Where a 3.4 mm twinax cable leaves its plug it would kink at the crimp. This part guides the bend and covers the crimp.

In mm, x runs backward from the plug's stop face and z up from its underside; the cable's axis is at z 5.6.

- Plug's rear face: x 10. A 3.9 metal neck comes out of it.
- Crimp sleeve: hexagon 4.4 across flats, x 10.8 to 15.3. Behind it the bare braid, 3.75 in diameter. Jacket from x 15.8.
- Cable bent to a 25 radius, in any direction.
- A pull handle slides 3 backward underneath. Its root reaches z 1.65 as far as x 15.2, with a flange up to z 2.2 beside the plug.
- The handle's arms, of soft TPU, pass on both sides, 9.6 apart, and join above the cable from x 41.
- 0 to 70 °C, indoors.
- Output: 400,000 a year, from moulds that open in a straight line.

A soft sleeve has to grip parts of four sizes without a gap, so TPE is moulded over the finished crimp and the jacket. The mould parts on the cable's axis.

The boot is a cone 28 mm long, from 7 mm in diameter at the plug to 6.2 mm at its end. That leaves over 1 mm to the handle's arms while the cable is straight, and the boot stops 3 mm short of the grip. Bent sideways to a 25 radius, the boot leans on an arm and pushes it up to 1.4 mm aside, or 3.5 mm with the handle pulled; the arm is soft and gives. Left round, its underside would reach z = 2.1 and touch the handle's flange. A flat at z = 2.7, which runs to x = 18.2, clears it by 0.5 mm through its 3 mm travel.

Six pairs of slots, 1.2 mm wide and 3 mm apart, let it bend. They lie at the sides and at top and bottom in turn, so it gives both ways. A round core of 4.8 mm stays whole in the slots and keeps 0.7 mm of TPE over the jacket.

The part in CadQuery (millimetres):

```python
"""Boot."""

import math
import cadquery as cq

BLOCK_L = 10
BLOCK_W = 14
STROKE = 3
LOOP_X = 15.2
TAB_END = 54
CABLE_D, CABLE_Z, CABLE_END = 3.4, 5.6, TAB_END + 2
BOOT_D, BOOT_END_D, BOOT_END = 7, 6.2, 38
RELIEF_Z = 2.7  # a flat under the boot keeps it off the pull handle
SLOT_X, SLOT_PITCH, SLOTS, SLOT_W, SLOT_WEB, SLOT_FLOOR_D = 16.5, 3, 6, 1.2, 3.6, 4.8
FERRULE_X, NECK_D = 4.2, 3.9
JACKET_X, SLEEVE_X, SLEEVE_L, SLEEVE_AF, BRAID_D = 15.8, 10.8, 4.5, 4.4, 3.75


def section(x):
    """A workplane square to the cable's axis."""
    return cq.Workplane("YZ", origin=(x, 0, CABLE_Z))


def along(d, x0, x1):
    """A round on the cable's axis."""
    return section(x0).circle(d / 2).extrude(x1 - x0)


def make_sleeve():
    return section(SLEEVE_X).polygon(6, SLEEVE_AF / math.cos(math.pi / 6)).extrude(SLEEVE_L)


boot = (
    cq.Workplane("XZ", origin=(0, 0, CABLE_Z))
    .polyline([(BLOCK_L, 0), (BOOT_END, 0), (BOOT_END, BOOT_END_D / 2), (BLOCK_L, BOOT_D / 2)])
    .close()
    .revolve(360, (0, 0, 0), (1, 0, 0))
    .edges(">X")
    .fillet(0.5)
)

relief = (
    cq.Workplane("XZ")
    .polyline([(BLOCK_L, RELIEF_Z), (LOOP_X + STROKE, RELIEF_Z), (LOOP_X + STROKE + 1, RELIEF_Z - 1), (BLOCK_L, RELIEF_Z - 1)])
    .close()
    .extrude(BLOCK_W, both=True)
)
boot = boot.cut(relief)

# Slots at the sides and at top and bottom in turn
for i in range(SLOTS):
    x = SLOT_X + i * SLOT_PITCH
    slot = (
        section(x)
        .polarArray(SLOT_WEB / 2 + BOOT_D / 4, 90 * (i % 2), 360, 2)
        .rect(BOOT_D / 2, BOOT_D)
        .extrude(SLOT_W / 2, both=True)
        .cut(along(SLOT_FLOOR_D, x - SLOT_W, x + SLOT_W))
    )
    boot = boot.cut(slot)

# Room for the ferrule's neck, the sleeve, the braid and the jacket
inside = (
    along(NECK_D, FERRULE_X, SLEEVE_X)
    .union(make_sleeve())
    .union(along(BRAID_D, SLEEVE_X, JACKET_X))
    .union(along(CABLE_D, JACKET_X, CABLE_END))
)

result = boot.cut(inside)
```
